We need 300 closures a year for an opening in the flat cast side wall of a drilling machine's head, 100 mm wide and 180 mm high with corners of 15 mm radius. Behind it are feed gears and, 65 mm inside, a 24 V terminal strip that an electrician reaches at assembly and for repairs, so the closure must come off whole and carries a bought ball knob with an M8 thread to hold it by. Measured from the opening's centre, an 8 mm grease pipe ends in the wall 73 mm toward the front and 68 mm lower and must stay free; outside there are chips and splashes of coolant, and the only load is the pull of a hand.

This opening is used seldom, so a flat plate with four screws does the work, without a hinge or latch. I cut it by laser from 2 mm steel sheet and paint it against the coolant.

At 130 x 210 mm it laps the wall by 15 mm all round. Toward the front that still leaves 4 mm between its edge and the grease pipe.

The holes for the M4 screws stand 8 mm in from the edges, at the four corners. There the rounding of the opening leaves the most iron for the threads: 16 mm from each hole's centre to the opening.

The knob is held by a screw from behind through a 9 mm hole. This hole lies on the centre line, 66 mm below the middle, and so over the opening, where the screw's head has room; over the lap it would keep the door off the wall.

The part in CadQuery (millimetres):

```python
"""Side door."""

import cadquery as cq

CLEAR = {3: 3.4, 4: 4.5, 5: 5.5, 6: 6.6, 8: 9, 10: 11, 12: 13.5, 16: 17.5, 20: 22, 24: 25}
SHEET = 2
DOOR_SIZE = (130, 210)
DOOR_SCREWS = [(x, y) for x in (-57, 57) for y in (-97, 97)]
DOOR_KNOB = (0, -66)

result = (
    cq.Workplane("XY")
    .rect(*DOOR_SIZE)
    .extrude(SHEET)
    .edges("|Z")
    .fillet(8)
    # Clearance holes for the screws
    .faces(">Z")
    .workplane(origin=(0, 0, SHEET))
    .pushPoints(DOOR_SCREWS)
    .hole(CLEAR[4])
    .faces(">Z")
    .workplane(origin=(0, 0, SHEET))
    .pushPoints([DOOR_KNOB])
    .hole(CLEAR[8])
)
```
